Job: the top end of the rotating column in a robot's waist. It carries the shoulder casting and runs in the upper waist bearing.

Depths are measured down from the shoulder's underside:
- Shoulder: 60 mm pilot bore and six M6 threads on an 88 mm circle, open downward.
- Bearing: 70 mm bore, from 14 to 30; its inner ring is 79.6 mm across at the face.
- Column: structural steel tube, 63.5 mm outside with a 3 mm wall, ending at 50. The two must act as one piece.
- The fixed trunk surrounds the head with a 112 mm recess, from 1 to 14.
- A 9 mm cable hangs on the axis from a grommet made for a 44 mm bore.
- Loads: 195 N m tilting, 98 N m turning.
- Indoors, 20 a year.

The head must become one with a structural steel tube, so it is S355 and is welded to the tube all round. A 57.2 mm spigot, 16 mm long, enters the tube's 57.5 mm bore and lines the two up first.

All its functions lie on one axis, which makes it a turned part with the screw holes drilled afterwards. From the bottom come the spigot, 63.5 mm to match the tube, the 70 mm bearing seat, a 76 mm collar that touches only the inner ring, and a 108 mm flange that runs in the recess with 2 mm all round. A 59.96 mm pilot, 5 mm high, centres the shoulder.

The flange is 12 mm thick. Screws go up from below with their heads sunk 6.5 mm, so nothing hangs down toward the bearing 2 mm beneath. Tilting pulls the worst screw with 195/(3 × 0.044) = 1480 N, easy for an M6. The 44 mm bore goes right through.

CAD program (FreeCAD, mm):

```python
"""Column head. z runs up the column's axis, and the shoulder's underside lies at z = 581: a depth below it is 581 - z."""

import math
import FreeCAD as App
import Part
from FreeCAD import Vector


def polar(radius, angle, centre=(0, 0)):
    return (centre[0] + radius * math.cos(math.radians(angle)), centre[1] + radius * math.sin(math.radians(angle)))


def circle_of(count, radius, start=0, centre=(0, 0)):
    return [polar(radius, start + 360 * k / count, centre) for k in range(count)]


PLAY = 0.04
EDGE = 0.4
CLEAR = {3: 3.4, 4: 4.5, 5: 5.5, 6: 6.6, 8: 9, 10: 11, 12: 13.5}
HEAD = {3: 5.5, 4: 7, 5: 8.5, 6: 10, 8: 13, 10: 16, 12: 18}
B71914_BORE, B71914_WIDTH = 70, 16
TRUNK_TOP = 580
MAIN_COLLAR_D = 78
CABLE_BORE = 40
COLUMN_D = 63.5
COLUMN_WALL = 3
COLUMN_TO = 531
NECK_SCREWS = circle_of(6, 44, 30)
NECK_PILOT_D = 60
HEAD_FLANGE_D, HEAD_FLANGE_Z, TOP_BEARING_Z = 108, 569, 551


def underside(z):
    """A face that looks down, at height z; x and y stay those of the piece."""
    return Vector(0, 0, z), Vector(0, 0, 1)


def holes(shape, face, points, d, depth):
    base, inward = face
    return shape.cut([Part.makeCylinder(d / 2, depth, base + Vector(x, y, 0), inward) for x, y in points])


def counterbored(shape, face, points, size, depth, sink):
    shape = holes(shape, face, points, CLEAR[size], depth)
    return holes(shape, face, points, HEAD[size] + 1, sink)


def outline(points):
    return Part.Face(Part.makePolygon(points + points[:1]))


def turned(start, outside, inside, edge=EDGE):
    """Half section of a turned piece along z. outside, inside: (diameter, where it ends), step by step from start. Outer corners are chamfered."""
    def stairs(steps):
        return [Vector(d / 2, 0, z) for (d, end), begin in zip(steps, [start, *(s[1] for s in steps)]) for z in (begin, end)]

    corners = stairs(outside) + stairs(inside)[::-1]
    points = []
    for before, here, after in zip(corners[-1:] + corners, corners, corners[1:] + corners[:1]):
        a, b = before - here, after - here
        cut = min(edge, 0.4 * a.Length, 0.4 * b.Length)
        outer = a.cross(b).y > 0 and here.x > 0 and cut >= 0.15
        points += [here + v * (cut / v.Length) for v in (a, b)] if outer else [here]
    return outline(points)


COLUMN_SPIGOT_D = COLUMN_D - 2 * COLUMN_WALL - 0.3
COLUMN_SPIGOT_L = 16

face, seat = TRUNK_TOP + 1, TOP_BEARING_Z + B71914_WIDTH
outside = [(COLUMN_SPIGOT_D, COLUMN_TO), (COLUMN_D, TOP_BEARING_Z), (B71914_BORE, seat), (MAIN_COLLAR_D - 2, HEAD_FLANGE_Z), (HEAD_FLANGE_D, face), (NECK_PILOT_D - PLAY, face + 5)]
section = turned(COLUMN_TO - COLUMN_SPIGOT_L, outside, [(CABLE_BORE + 4, face + 5)])
part = section.revolve(Vector(0, 0, 0), Vector(0, 0, 1), 360)
part = counterbored(part, underside(HEAD_FLANGE_Z), NECK_SCREWS, 6, face - HEAD_FLANGE_Z, 6.5)

result = part
Part.show(result)
```
